A coreless motor in a micro servo needs its pinion. The motor's 0.7 mm shaft has a straight knurl, 0.76 mm across and 1.4 mm long, and the pinion must hold on it by grip alone. Heights count from the pinion's lower face, which sits 0.15 mm above the motor's bearing boss. The knurl runs from 0.3 to 1.7 mm and the shaft ends at 2.0 mm.

It drives a moulded wheel 6.174 mm away: 55 teeth, module 0.196, 20° pressure angle, shift −0.55, from 0.15 to 1.05 mm. Another wheel passes overhead at 2.45 mm.

The motor gives up to 1.9 mN m, reverses constantly and runs free at 21,500 rpm. There is grease on the teeth. Quantity: 200,000 a year.

The centre distance leaves 2 × 6.174 / 0.196 − 55 = 8 teeth. So few would be undercut at 20°, unless the profile moves outward by at least (17 − 8) / 17 = 0.53 modules. I take 0.55, the counterpart of the wheel's shift.

The root circle is then 1.25 mm, with only 0.25 mm of metal over the knurl. A moulded plastic rim that thin would not keep its grip, so the pinion is brass.

Cutting teeth one pinion at a time makes no sense at this volume. Drawn pinion wire brings them along, and each piece is faced, drilled 0.7 and parted off in one holding, then tumbled.

At 2.0 mm long it covers the whole knurl and ends flush with the shaft, 0.45 under the wheel overhead. A 0.1 chamfer at the lower mouth starts it on the shaft.

The model, in OpenSCAD:

```openscad
// Motor pinion. Cut from brass pinion wire, and pressed flush onto the knurled end of the motor's shaft, whose tail stands on an anvil

$fn = 96;

MODULE = 0.196;
PINION = 8;
PRESSURE_ANGLE = 20;
SHIFT = 0.55;
PINION_ADDENDUM = 0.85;
PINION_DEDENDUM = 1.35;
BACKLASH = 0.1;
ROOT_ROUND = 0.45;
MOTOR_SHAFT_D = 0.7;
PINION_L = 2.0;
PINION_CHAMFER = 0.1;

ARC_STEPS = 8;
DEGREES = 180 / PI;  // in a radian
eps = 0.01;


function polar(radius, angle) = radius * [cos(angle), sin(angle)];

// The circle through a, b and c.
function arc_centre(a, b, c) =
    let (u = b - a, v = c - a)
    a + [v.y * (u * u) - u.y * (v * v), u.x * (v * v) - v.x * (u * u)] / (2 * cross(u, v));

// Points on the arc from a through b to c, without c itself.
function arc(a, b, c) =
    let (centre = arc_centre(a, b, c),
         start = a - centre,
         sweep = 2 * atan2(cross(b - a, c - b), (b - a) * (c - b)))
    [for (i = [0 : ARC_STEPS - 1])
        let (t = sweep * i / ARC_STEPS)
        centre + [start.x * cos(t) - start.y * sin(t), start.x * sin(t) + start.y * cos(t)]];


// A blind hole along -z with a chamfered mouth.
module socket(diameter, depth, lead_in) {
    translate([0, 0, -depth])
        cylinder(h = depth + eps, d = diameter);
    translate([0, 0, -lead_in])
        cylinder(h = lead_in + eps, r1 = diameter / 2, r2 = diameter / 2 + lead_in + eps);
}


// A spur gear's outline with fully rounded roots, the middle of a tooth at the angle first.
module involute_teeth(teeth, shift, addendum, dedendum, first) {
    base = MODULE * teeth / 2 * cos(PRESSURE_ANGLE);
    root = MODULE * (teeth / 2 + shift - dedendum);
    tip = MODULE * (teeth / 2 + shift + addendum);
    at_base = (90 + (2 * shift * tan(PRESSURE_ANGLE) - BACKLASH / 2) * DEGREES) / teeth
        + tan(PRESSURE_ANGLE) * DEGREES - PRESSURE_ANGLE;
    low = sqrt(pow(max((root + MODULE * ROOT_ROUND) / base, 1), 2) - 1);
    high = sqrt(pow(max(tip / base, 1), 2) - 1);
    rolls = [for (share = [0, 0.3, 0.55, 0.8, 1]) low + (high - low) * share];

    function flank(middle, side) =
        [for (roll = rolls)
            polar(base * norm([1, roll]), middle + side * (at_base - roll * DEGREES + atan(roll)))];

    polygon([
        for (k = [0 : teeth - 1])
            let (middle = first + k * 360 / teeth,
                 rising = flank(middle, -1),
                 falling = flank(middle, 1),
                 next = flank(middle + 360 / teeth, -1))
            each concat(
                arc(rising[0], rising[1], rising[2]),
                arc(rising[2], rising[3], rising[4]),
                arc(rising[4], polar(tip, middle), falling[4]),
                arc(falling[4], falling[3], falling[2]),
                arc(falling[2], falling[1], falling[0]),
                arc(falling[0], polar(root, middle + 180 / teeth), next[0])
            )
    ]);
}


// The pinion of a stage, a tooth pointing toward its wheel.
module pinion_outline(toward) {
    involute_teeth(PINION, SHIFT, PINION_ADDENDUM, PINION_DEDENDUM, toward);
}


difference() {
    linear_extrude(height = PINION_L, convexity = 10)
        pinion_outline(0);
    rotate([180, 0, 0])
        socket(MOTOR_SHAFT_D, PINION_L + eps, PINION_CHAMFER);
}
```
